A rocker would soon wear the soft austenitic stem of an engine's exhaust valve, so this part takes the push on the stem's end and must leave the valve free to turn. The stem is 5.44 mm thick, with an end face 4.84 mm across; measured from that face, the spring retainer and its collets begin 3.5 mm down, and the rocker's toe, a cylinder of 4 mm radius and 8 mm width, stands 1.65 mm up when the valve is shut, of which 0.15 mm must remain as lash. Against the spring the toe presses with 164 N at full lift, and it slides slightly as it swings, 30 times a second in hot oil mist, in each of 30,000 engines a year.

The rocker's toe touches along a line and slides, so the face must be hard, while the core must stand the repeated knocks. Case-hardening steel 16MnCr5 gives both: it is cased to 58 HRC but only 0.3 mm deep, in walls 1.5 mm thick.

A cup suits cold extrusion: a slug of wire is squared up and pressed backward round a punch, with almost no waste. Only the top face is ground after hardening.

- The crown is 1.5 mm thick, which leaves the 0.15 mm of lash.
- Underneath, the spring's load spreads over the stem's whole end: 164 N / 18.4 mm² = 9 MPa, which the soft steel bears easily.
- The bore is 5.5 mm, 0.06 mm over the stem, so the valve can turn inside it.
- The skirt is 3 mm deep. It ends 0.5 mm above the collets, so the push never reaches them, and with 0.15 mm of lash above it the cap cannot climb off.

CAD program (build123d, mm):

```python
"""Valve rotator. A hard cap on the exhaust valve's austenitic stem, which leaves the valve free to turn."""

import math
from build123d import *

X, Y, Z = "X", "Y", "Z"
STEM_D = 5.5
ROTATOR_D, ROTATOR_T, ROTATOR_SKIRT = 8.5, 1.5, 3


def corners(outline):
    """Each corner with its radius and the ways in and out."""
    points = [Vector(*p[:2]) for p in outline]
    for k, p in enumerate(points):
        yield p, (*outline[k], 0)[2], (p - points[k - 1]).normalized(), (points[(k + 1) % len(points)] - p).normalized()


def closed(runs):
    """The face inside single points and three-point arcs, joined by lines."""
    edges = []
    for run, following in zip(runs, [*runs[1:], runs[0]]):
        if len(run) == 3:
            edges.append(Edge.make_three_point_arc(*run))
        if (Vector(run[-1]) - Vector(following[0])).length > 1e-6:
            edges.append(Edge.make_line(run[-1], following[0]))
    return Face(Wire(edges))


def sketch(outline):
    if isinstance(outline, (Face, Sketch)):
        return outline.face()
    runs = []
    for p, r, way_in, way_out in corners(outline):
        half = math.radians(way_in.get_angle(way_out)) / 2
        reach = r * math.tan(half)
        runs.append((p - way_in * reach, p + (way_out - way_in).normalized() * (r / math.cos(half) - r), p + way_out * reach) if r else (p,))
    return closed(runs)


def plane(axis, h):
    return {X: Plane.YZ.offset(h), Y: Plane.XZ.offset(-h), Z: Plane.XY.offset(h)}[axis]


def turn(axis, profile, at=(0, 0), mode=Mode.ADD):
    """Revolves a profile of (radius, place along the axis)."""
    body = revolve(Plane.XZ * sketch(profile), Axis.Z, mode=Mode.PRIVATE)
    add(Plane(plane(axis, 0).from_local_coords(tuple(at)), z_dir=Vector(**{axis: 1})) * body.solid(), mode=mode)


def rotator_profile(stock=0):
    return [(0, 0), (STEM_D / 2, 0, 0.2), (STEM_D / 2, -ROTATOR_SKIRT), (ROTATOR_D / 2, -ROTATOR_SKIRT, 0.3), (ROTATOR_D / 2, ROTATOR_T + stock, 0.4), (0, ROTATOR_T + stock)]


with BuildPart() as part:
    turn(Z, rotator_profile())

result = part.part
```
